- Spaces a connector plate off the rear of a robot's base and encloses the leads between them. Positions are from the middle of the box face, across then up.
- Base face and connector plate: both 200 × 130 mm, each sealed with a flat gasket.
- Six M5 screws run from the plate into the base, at −91, 0 and 91 mm across, 57 mm above and below the middle.
- The base has two more M5 threads, at (−45, 52) and (45, −52). The box must stay on while the plate is off.
- Parts on the plate reach 17 mm inward, and their leads need 25 mm more to turn. Two battery cells reach 15 mm either side of the middle, from −47 mm up.
- Connectors are pulled by hand. IP54. 400 a year.

Parts and leads need 17 + 25 = 42 mm, so I make the frame 46 mm deep. It is open on both sides, which lets one core form the inside of a sand casting in A356. Both gasket faces are milled.

The walls are 7 mm at the base and taper to about 6 mm at the plate, as the outside has draft. Six full-depth lugs take the long screws, so tightening them squeezes solid metal and both gaskets. The lower middle lug ends 2 mm below the cells.

The two screws that keep the box on have lugs only 6.5 mm high. With the plate off, their heads can be reached from the front, and the room above them stays free for leads.

The part in FreeCAD (millimetres):

```python
"""Junction box. x runs across, y up and z from the base to the plate; the middle of the box face is at (0, 71, 0)."""

import FreeCAD as App
import Part
from FreeCAD import Vector
import math

STOCK = 2  # machining allowance on the faces to the base and to the plate
CLEAR = 5.5

BOX_UP, BOX_WIDE, BOX_HIGH = 71, 200, 130
BOX_DEEP, BOX_WALL, BOX_LUG, BOX_PLUGS = 46, 7, 18, 100
BOX_AT = (0, BOX_UP)
BOX_SCREWS = [(y, BOX_UP + z) for y in (-91, 0, 91) for z in (-57, 57)]
BOX_OWN_SCREWS, BOX_FOOT = [(-45, BOX_UP + 52), (45, BOX_UP - 52)], 5  # they keep the box on while its plate is off
SINK = (9.5, 1.5)
TAPER = 1.1


def outline(wide, high, about, r, at):
    """A rectangle with its corners rounded by r, laid on a level."""
    arcs = []
    for i, j, start in ((1, 1, 0), (-1, 1, 90), (-1, -1, 180), (1, -1, 270)):
        centre = Vector(about[0] + i * (wide / 2 - r), about[1] + j * (high / 2 - r), at)
        arcs.append(Part.makeCircle(r, centre, Vector(0, 0, 1), start, start + 90))
    edges = []
    for arc, following in zip(arcs, arcs[1:] + arcs[:1]):
        edges += [arc, Part.makeLine(arc.Vertexes[-1].Point, following.Vertexes[0].Point)]
    return Part.Wire(edges)


def box_lugs(screws, at, high):
    lugs = []
    for y, z in screws:
        about = (y + math.copysign(2, y) * (abs(y) > BOX_PLUGS / 2), z + math.copysign(2, z - BOX_UP))
        lugs.append(Part.Face(outline(BOX_LUG, BOX_LUG + 2, about, 6, at)).extrude(Vector(0, 0, high)))
    return lugs


def box_outline(at):
    """The outside at a level; its draft starts at the raw face, below the machined one."""
    inset = (at + STOCK) * math.tan(math.radians(TAPER))
    return outline(BOX_WIDE - 2 * inset, BOX_HIGH - 2 * inset, BOX_AT, 6 - inset, at)


def box_body():
    return Part.makeLoft([box_outline(0), box_outline(BOX_DEEP)], True, True)


def box_room():
    """The room in the junction box, between the lugs for its screws."""
    wide, high = BOX_WIDE - 2 * BOX_WALL, BOX_HIGH - 2 * BOX_WALL
    room = Part.makeBox(wide, high, BOX_DEEP + 4, Vector(-wide / 2, BOX_UP - high / 2, -2))
    # The lugs start below the room and the full-height ones end above it
    lugs = box_lugs(BOX_SCREWS, -3, BOX_DEEP + 6)
    lugs += box_lugs(BOX_OWN_SCREWS, -3, BOX_FOOT + SINK[1] + 3)
    return room.cut(lugs)


def screw_holes():
    # to the base
    holes = [Part.makeCylinder(CLEAR / 2, BOX_DEEP + 2, Vector(y, z, -1)) for y, z in BOX_SCREWS]
    # its own screws
    for y, z in BOX_OWN_SCREWS:
        holes.append(Part.makeCylinder(CLEAR / 2, BOX_FOOT + 2, Vector(y, z, -1)))
        holes.append(Part.makeCylinder(SINK[0] / 2, SINK[1] + 0.5, Vector(y, z, BOX_FOOT)))
    return holes


body = box_body()
room = box_room()

casting = body.cut(room)
for hole in screw_holes():
    casting = casting.cut(hole)

result = casting
Part.show(result)
```
